On a motor's flat side a cap must cover the 200 V joints, keep out water jets and anchor the supply lead against a 50 N pull. Zero is midway between two blind M2.5 threads, 3.7 mm deep, at x = ±13.5; y points along the lead's way out, z up from the flat. The wire window is 20.6 × 10 mm, centred at y = −5.5, and an earth screw 4 mm high stands at (−12, −13). The 6.5 mm lead lies at z = 4.5 and carries a ferrule, 8.2 mm across flats and 5 mm long, centred at y = 4.7. Beyond it a rubber bush of 5.65 mm radius, with a 1.6 mm flange at its inner end, surrounds the lead. The gasket is 2 mm thick. Room: 40 mm wide, 18 mm high, back to y = −20. 100,000 a year, from moulds without moving sides.

The cap insulates, seals and holds the lead, and one moulding in flame-retardant, glass-filled PBT does all three. Its walls are 2 mm thick. At the base it measures 37.4 × 32.5 mm, enough to enclose window and earth screw, and its top is at 12.8 mm.

The rim stops 1.6 mm above the flat, because two round pads under the screws stand on the metal. That squeezes the gasket by a fifth, however tight the screws are.

An arch of 5.2 mm radius in the front wall presses the bush by 0.45 mm, and the bush's flange hooks behind the wall. Inside, a cage hangs from the ceiling. Its end walls have slots 6.7 mm wide that pass the lead but not the 8.2 mm ferrule, so it stops pull and push.

The screw heads sit at z = 7 in notches open to top and side, which the mould forms without moving sides. M2.5 × 10 screws reach 3 mm into the blind threads.

The part in CadQuery (millimetres):

```python
"""Power cap."""

import math
import cadquery as cq


def lean(height, degrees):
    return height * math.tan(math.radians(degrees))


ROOT_FILLET = 0.6
MOULDED_PLAY = 0.2  # across the lead, in the slots of the cage
WALL, DRAFT = 2, 1
COVER_HOLE = 2.8
FERRULE_PLAY = 0.1
POWER_FERRULE_L = 5
CAP_SCREW_X = 13.5
CAP_SCREWS = [(CAP_SCREW_X, 0), (-CAP_SCREW_X, 0)]
CAP_W, CAP_FRONT, CAP_RIDGE, CAP_REAR = 37.4, 13.3, -10.7, -19.2
CAP_BASE, CAP_EAVE, CAP_TOP = 1.6, 5.8, 12.8
CAP_SIDE_LEAN, CAP_FRONT_LEAN, CAP_REAR_LEAN = 17, 5, 3
CAP_NOTCH_R, CAP_NOTCH_FLOOR, CAP_PAD_D = 3, 7, 4.4
POWER_LEAD_H = 4.5
POWER_BUSH_R = 5.2
BUSH_FLANGE_L = 1.6
BUSH_Y = CAP_FRONT - lean(CAP_TOP - WALL - CAP_BASE, CAP_FRONT_LEAN) - WALL - BUSH_FLANGE_L
CAGE_WALL, CAGE_W = 1.5, 9.6  # round the power lead's ferrule
CAGE_Y = BUSH_Y - 2 * FERRULE_PLAY - CAGE_WALL - POWER_FERRULE_L / 2
POWER_LEAD_D = 6.5


def cap_body(inset):
    """The cap's outside, or with an inset its hollow, carried on below the base."""
    drop, rise = 6, CAP_TOP - CAP_BASE
    low = CAP_BASE - drop
    profile = cq.Workplane("YZ").polyline([
        (CAP_FRONT + lean(drop, CAP_FRONT_LEAN), low),
        (CAP_FRONT - lean(rise, CAP_FRONT_LEAN), CAP_TOP),
        (CAP_RIDGE, CAP_TOP),
        (CAP_REAR + lean(CAP_EAVE - CAP_BASE, CAP_REAR_LEAN), CAP_EAVE),
        (CAP_REAR - lean(drop, CAP_REAR_LEAN), low),
    ]).close()
    if inset:
        profile = profile.offset2D(-inset, "intersection")
    width = CAP_W + 2 * lean(drop, CAP_SIDE_LEAN) - 2 * inset / math.cos(math.radians(CAP_SIDE_LEAN))
    height = drop + rise + 1
    top_width = width - 2 * lean(height, CAP_SIDE_LEAN)
    sides = (
        cq.Workplane("XZ")
        .polyline([(-width / 2, low), (width / 2, low), (top_width / 2, low + height), (-top_width / 2, low + height)])
        .close()
        .extrude(CAP_W, both=True)
    )
    return profile.extrude(CAP_W, both=True).intersect(sides)


def cap_screw_slots(radius, floor):
    """Round-ended slots from the cap's screws out through its sides."""
    return (
        cq.Workplane("XY", origin=(0, 0, floor))
        .pushPoints([(CAP_SCREW_X + 5, 0), (-CAP_SCREW_X - 5, 0)])
        .slot2D(10 + 2 * radius, 2 * radius)
        .extrude(CAP_TOP, taper=-DRAFT)
    )


def ferrule_cage():
    """Hangs from the cap's ceiling and straddles the power lead. Its end walls stop the ferrule both ways, and back the bush's flange."""
    length, top = POWER_FERRULE_L + 2 * FERRULE_PLAY, CAP_TOP - WALL
    cage = (
        cq.Workplane("XY", origin=(0, CAGE_Y, top + WALL / 2))
        .rect(CAGE_W + 2 * CAGE_WALL, length + 2 * CAGE_WALL)
        .extrude(CAP_BASE - top - WALL / 2, taper=DRAFT / 2)
    )
    pocket = (
        cq.Workplane("XY", origin=(0, CAGE_Y, CAP_BASE))
        .rect(CAGE_W, length)
        .extrude(top - CAP_BASE, taper=DRAFT / 2)
    )
    lead = (
        cq.Workplane("XZ", origin=(0, CAGE_Y, POWER_LEAD_H / 2))
        .slot2D(POWER_LEAD_H + POWER_LEAD_D + MOULDED_PLAY, POWER_LEAD_D + MOULDED_PLAY, 90)
        .extrude(length, both=True)
    )
    return cage.cut(pocket).cut(lead)


def cap_room():
    """The cap's hollow, less the walls round its screw notches and the ferrule's cage, and the arch for the bush."""
    arch = (
        cq.Workplane("XZ", origin=(0, CAP_FRONT - WALL - 2, POWER_LEAD_H - POWER_BUSH_R))
        .slot2D(4 * POWER_BUSH_R, 2 * POWER_BUSH_R, 90)
        .extrude(-3 * WALL)
    )
    return (
        cap_body(WALL)
        .edges("not <Z").fillet(ROOT_FILLET)
        .cut(cap_screw_slots(CAP_NOTCH_R + 1.7, CAP_NOTCH_FLOOR - WALL))
        .cut(cap_screw_slots(CAP_PAD_D / 2 + 1.2, CAP_BASE))
        .union(arch)
        .cut(ferrule_cage())
    )


def make_power_cap():
    above_base = cq.Workplane("XY", origin=(0, 0, CAP_BASE)).box(
        2 * CAP_W, 2 * CAP_W, 2 * CAP_TOP, centered=(True, True, False)
    )
    # stands on the frame and limits the gasket's squeeze
    pads = cq.Workplane("XY").pushPoints(CAP_SCREWS).circle(CAP_PAD_D / 2).extrude(CAP_BASE)
    hole = cq.Solid.makeCone(COVER_HOLE / 2, COVER_HOLE / 2 - 0.08, CAP_NOTCH_FLOOR)
    holes = cq.Workplane("XY").pushPoints(CAP_SCREWS).eachpoint(lambda loc: hole.moved(loc))
    return (
        cap_body(0)
        .edges("not <Z").fillet(0.4)
        .intersect(above_base)
        .cut(cap_room())
        .cut(cap_screw_slots(CAP_NOTCH_R, CAP_NOTCH_FLOOR))
        .union(pads)
        .cut(holes)
    )


result = make_power_cap()
```
